- Drives a wafer chuck from a servo through a toothed belt, reducing 5.5 to 1.
- Datum: the motor's mounting face, measured down the shaft.
- Shaft: 6 across, ending at 25. Two flats at 90° lie 2.5 from its axis, from 9 to the end.
- Belt: 3GT (pitch 3), 6 wide, running from 22 to 28. Teeth 1.14 high with tips of R0.85; its back lies 1.25 outside the pulley's rim. The chuck's pulley has 77 teeth.
- A separate flange, 7 bore and 3 thick, guides the belt's lower edge.
- Deck: from 6 to 14, with a 30 hole round the shaft; the motor slides 5 in it. The housing's floor is at 35.
- Loads: 40 N belt pull, 0.18 / 5.5 = 0.033 N m, 660 rpm, with frequent reversals.
- Yearly: 300.

The belt's middle is level with the shaft's tip, so only half the teeth's length has shaft inside it, and the grip must come from a hub above. The pulley is turned from aluminium 6061-T6, and its 14 tooth gaps (77 / 5.5) are milled.

- **Teeth:** 12.6 across and 7 long for the 6 mm belt. The gaps are 1.16 deep with a root of R0.97, which gives the belt's R0.85 tips room to roll in.
- **Hub:** 16 across and 9 long. It stands 0.45 beyond the belt's back and so guides the upper edge. Two M3 threads meet the shaft's flats; screws 5 long end 0.5 below the surface.
- **Bore:** 6, blind, 13.5 deep for 12.5 of shaft. Drilled through, it would leave a wall of only 0.5 in the neck below.
- **Neck:** 7.04 across and 3 long, for pressing on the lower flange. Until then the gaps are open at that end for the cutter.

The model, in CadQuery:

```python
"""Motor pulley. Origin: the axis, at the lower end of the teeth, 28.5 down from the motor's mounting face; z points up to the motor.

belt_z, teeth_z and set_screw_z are heights over the housing's underside, which lies 38 down from that face.
"""

import math
import cadquery as cq

drill_point = 118
edge = 0.3  # broken edges
belt_pitch = 3
belt_w = 6
belt_z = 10
cord_offset = 0.38
gap_h, gap_flank, tip_r = 1.16, 15, 0.3  # the pulleys' gaps: depth, opening of each flank in degrees, and the tips' radius
motor_gap_r = 0.97
motor_teeth, face_w = 14, 7
teeth_z = belt_z - (face_w - belt_w) / 2
motor_pulley_d = motor_teeth * belt_pitch / math.pi - 2 * cord_offset
motor_hub_d = 16
motor_hub_h = 9
collar_bore = 7
collar_t = 3
collar_press = 0.04
shaft_seat_h = 13.5
set_screw_z = teeth_z + face_w + motor_hub_h / 2
shaft_d = 6


def turned(*profile):
    """Revolves a closed profile of (diameter, z) about z."""
    points = [(d / 2, z) for d, z in profile]
    return cq.Workplane("XZ").polyline(points).close().revolve(360, (0, 0, 0), (0, 1, 0))


def drilled(d, depth, z):
    """The tool for a hole drilled down from z, with the drill's point below its depth."""
    point = d / 2 / math.tan(math.radians(drill_point / 2))
    return turned((0, z), (d, z), (d, z - depth), (0, z - depth - point))


def gap_side(d, root_r):
    """One side of the tooth gap on +x: where the root meets the flank, the flank the tip's radius, and that the rim."""
    flank, root, tips = math.radians(gap_flank), d / 2 - gap_h + root_r, d / 2 - tip_r
    across = cq.Vector(-math.sin(flank), math.cos(flank))
    angle = flank + math.asin((root_r + tip_r - root * math.sin(flank)) / tips)
    outward = cq.Vector(math.cos(angle), math.sin(angle))
    return cq.Vector(root, 0) + across * root_r, outward * tips - across * tip_r, outward * (d / 2)


def tooth_gap(d, root_r, z0):
    root, flank, rim = gap_side(d, root_r)
    return (
        cq.Workplane("XY", origin=(0, 0, z0))
        .moveTo(d / 2 + 1, -rim.y)
        .lineTo(rim.x, -rim.y)
        .radiusArc((flank.x, -flank.y), -tip_r)
        .lineTo(root.x, -root.y)
        .radiusArc((root.x, root.y), root_r)
        .lineTo(flank.x, flank.y)
        .radiusArc((rim.x, rim.y), -tip_r)
        .lineTo(d / 2 + 1, rim.y)
        .close()
        .extrude(face_w)
    )


top, neck = face_w + motor_hub_h, collar_bore + collar_press
pulley = turned(
    (0, -collar_t), (neck - edge, -collar_t), (neck, edge - collar_t), (neck, 0), (motor_pulley_d, 0), (motor_pulley_d, face_w),
    (motor_hub_d, face_w), (motor_hub_d, top - edge), (motor_hub_d - 2 * edge, top), (0, top),
)
pulley = pulley.cut(drilled(shaft_d, shaft_seat_h, top))

gap = tooth_gap(motor_pulley_d, motor_gap_r, 0)
for i in range(motor_teeth):
    pulley = pulley.cut(gap.rotate((0, 0, 0), (0, 0, 1), 360 * i / motor_teeth))

set_screw = cq.Workplane("YZ", origin=(0, 0, set_screw_z - teeth_z)).circle(3 / 2).extrude(motor_hub_d)
for a in (0, 90):
    pulley = pulley.cut(set_screw.rotate((0, 0, 0), (0, 0, 1), a))

result = pulley
```
